Four of these join the legs of a landing drone to its skids, 200 a year in all.

Take the skid's axis as datum. The skid is an 18 mm carbon tube that passes straight through. The leg is a 16 mm carbon tube with 1 mm wall, square to the skid; its end stops 11 mm from the skid's axis. The ground is 15 mm below that axis, and the joint must not touch it.

Both tubes must be held without glue, so that a broken leg can be changed in the field with one hexagon key. Carbon tube must not be crushed at a point. For a hard landing, allow 240 N along the leg. The joint gets wet, muddy and splashed with cleaner.

Two crossing sockets that clamp by themselves would take several set-ups on a mill. PA12 powder printing makes them in one piece, and at 200 a year no mould is needed.

The bores are 0.1 mm over the tubes, with walls of about 3 mm. One slit, 1.5 mm wide, splits the leg's socket and the top of the skid's socket. Four M3 bolts draw it shut, two beside the leg and two just above the skid, and each nut sits in a pocket so that one key does the job. The clamping spreads round the tubes.

The leg sits 31 mm deep and stands on a web of about 2 mm above the skid: 240 N / 47 mm² = 5 MPa, little for nylon. The skid's socket is 44 mm long, with a 6 mm gusset to the leg on both sides, which the slit parts into two ribs of about 2 mm. Its 24 mm outside stays 3 mm off the ground.

CAD program (CadQuery, mm):

```python
"""Skid tee."""

import math
import cadquery as cq

CLEAR_M3 = 3.4
CLAMP_PLAY = 0.1
SKID_D = 18
LEG_D = 16
LEG_START = 11
SOCKET_D = 22
SLIT = 1.5
LUG_D, LUG_W, LUG_OUT, NUT_POCKET = 9, 14, 13.5, 2.5
SKID_TEE_D, SKID_TEE_L, SKID_TEE_H = 24, 44, 42
SKID_LUGS = [(side * y, z) for y, z in ((LUG_OUT, SKID_TEE_H - 12), (LUG_OUT + 2.5, LUG_OUT)) for side in (-1, 1)]  # one pair for the leg, one for the skid


def pinch_room():
    """Room for an M3 pinch bolt along z: its hole, its head's seat, and the pocket that keeps its nut from turning."""
    hole = cq.Workplane("XY").circle(CLEAR_M3 / 2).extrude(LUG_W / 2, both=True)
    seat = cq.Workplane("XY").workplane(offset=LUG_W / 2).circle(3.1).extrude(20)
    pocket = (
        cq.Workplane("XY")
        .workplane(offset=NUT_POCKET - LUG_W / 2)
        .polygon(6, 2 * 2.9 / math.cos(math.pi / 6))
        .extrude(-20)
    )
    return hole.union(seat).union(pocket)


def make_skid_tee():
    """The skid runs along y, the leg up z."""
    skid = cq.Workplane("XZ").circle(SKID_TEE_D / 2).extrude(SKID_TEE_L / 2, both=True).edges("%CIRCLE").chamfer(1)
    socket = cq.Workplane("XY").circle(SOCKET_D / 2).extrude(SKID_TEE_H)
    web = (
        cq.Workplane("YZ")
        .polyline([(-SKID_TEE_L / 2 + 2, 8), (SKID_TEE_L / 2 - 2, 8), (LUG_OUT + 2, SKID_TEE_H - 12), (-LUG_OUT - 2, SKID_TEE_H - 12)])
        .close()
        .extrude(3, both=True)
    )
    lugs = cq.Workplane("YZ").pushPoints(SKID_LUGS).circle(LUG_D / 2).extrude(LUG_W / 2, both=True)
    part = skid.union(socket).union(web).union(lugs)

    room = pinch_room().rotate((0, 0, 0), (0, 1, 0), 90)
    for y, z in SKID_LUGS:
        part = part.cut(room.translate((0, y, z)))

    skid_bore = cq.Workplane("XZ").circle((SKID_D + CLAMP_PLAY) / 2).extrude(SKID_TEE_L / 2, both=True)
    leg_bore = cq.Workplane("XY").workplane(offset=LEG_START).circle((LEG_D + CLAMP_PLAY) / 2).extrude(SKID_TEE_H)
    slit = cq.Workplane("XY").box(SLIT, SKID_TEE_L, SKID_TEE_H, centered=(True, True, False))
    return part.cut(skid_bore).cut(leg_bore).cut(slit)


result = make_skid_tee()
```
